A white plastic robot housing has a level ledge all round it, where a skirt meets the narrower wall above. Design the grey ring that dresses this step.

Take the ledge as z = 0 and the housing's centre as x = y = 0. The wall above the ledge is a stadium of 62.5 mm radius about a line from x = −75 to 75 mm. The ledge's outer edge has a radius of 65.1 mm.

A spray hood crosses the ledge, centred on the 225° direction from (−75, 0). It is 20.8 mm wide at the wall and narrows outward. Two pockets in the ledge, 1.9 mm across and 0.6 mm deep, at (50, −63.6) and (−50, 63.6), are free for your use.

The ring carries no load but gets wet and is wiped. We build 100,000 housings a year, with one ring each.

With no load to carry, the ring only has to fit closely and keep its colour, so it is moulded in grey ABS and glued to the ledge.

Its inner face clears the wall by about 0.15 mm. Outside it measures 64.6 mm in radius, half a millimetre inside the ledge's edge, so a small misfit does not make it stand proud. It is 2.5 mm high, and the outer face leans in by 8 degrees, which also helps it out of the mould.

A 21 mm gap lets the spray hood through, with 0.1 mm to spare on each side at the wall. The ring is therefore open and slender.

It is fed from underneath at two points, one on each long side. The scars then drop into the ledge's two pockets, and the ring still sits flat.

The part in FreeCAD (millimetres):

```python
"""Trim. The ledge, z = 0 in the brief, lies at z = 43.7 here; x and y are the brief's."""

import math

import FreeCAD as App
import Part
from FreeCAD import Vector

DRAFT = 8.0
WHEEL_X = 75.0
FRONT = Vector(-WHEEL_X, 0, 0)
REAR = Vector(WHEEL_X, 0, 0)
LEDGE_Z = 43.7
TRIM_Z = 46.2
NECK_R = 62.5
TRIM_R = 64.6
NOZZLE_ANGLE = 225

Z_AXIS = Vector(0, 0, 1)
HEIGHT = TRIM_Z - LEDGE_Z


def stadium(r, z):
    front = Part.Arc(Vector(-WHEEL_X, r, z), Vector(-WHEEL_X - r, 0, z), Vector(-WHEEL_X, -r, z))
    rear = Part.Arc(Vector(WHEEL_X, -r, z), Vector(WHEEL_X + r, 0, z), Vector(WHEEL_X, r, z))
    bottom = Part.LineSegment(Vector(-WHEEL_X, -r, z), Vector(WHEEL_X, -r, z))
    top = Part.LineSegment(Vector(WHEEL_X, r, z), Vector(-WHEEL_X, r, z))
    return Part.Face(Part.Wire([c.toShape() for c in (front, bottom, rear, top)]))


def drafted_stadium(r, z0, z1, draft):
    """A stadium prism that has radius r at z0 and narrows toward z1."""
    r1 = r - (z1 - z0) * math.tan(math.radians(draft))
    section = Part.makePolygon([
        Vector(-WHEEL_X, -r, z0),
        Vector(-WHEEL_X, r, z0),
        Vector(-WHEEL_X, r1, z1),
        Vector(-WHEEL_X, -r1, z1),
        Vector(-WHEEL_X, -r, z0),
    ])
    middle = Part.Face(section).extrude(Vector(2 * WHEEL_X, 0, 0))
    ends = []
    for centre, angle in ((FRONT, 90), (REAR, -90)):
        end = Part.makeCone(r, r1, z1 - z0, Vector(0, 0, z0), Z_AXIS, 180)
        end.rotate(Vector(0, 0, 0), Z_AXIS, angle)
        end.translate(centre)
        ends.append(end)
    return middle.multiFuse(ends).removeSplitter()


trim = drafted_stadium(TRIM_R, LEDGE_Z, TRIM_Z, DRAFT)
trim = trim.cut(stadium(NECK_R + 0.15, LEDGE_Z).extrude(Vector(0, 0, HEIGHT)))

# the gap for the hood
gap = Part.makeBox(20, 21, HEIGHT, Vector(50, -10.5, LEDGE_Z))
gap.rotate(Vector(0, 0, 0), Z_AXIS, NOZZLE_ANGLE)
gap.translate(FRONT)
trim = trim.cut(gap)

result = trim.removeSplitter()
Part.show(result)
```
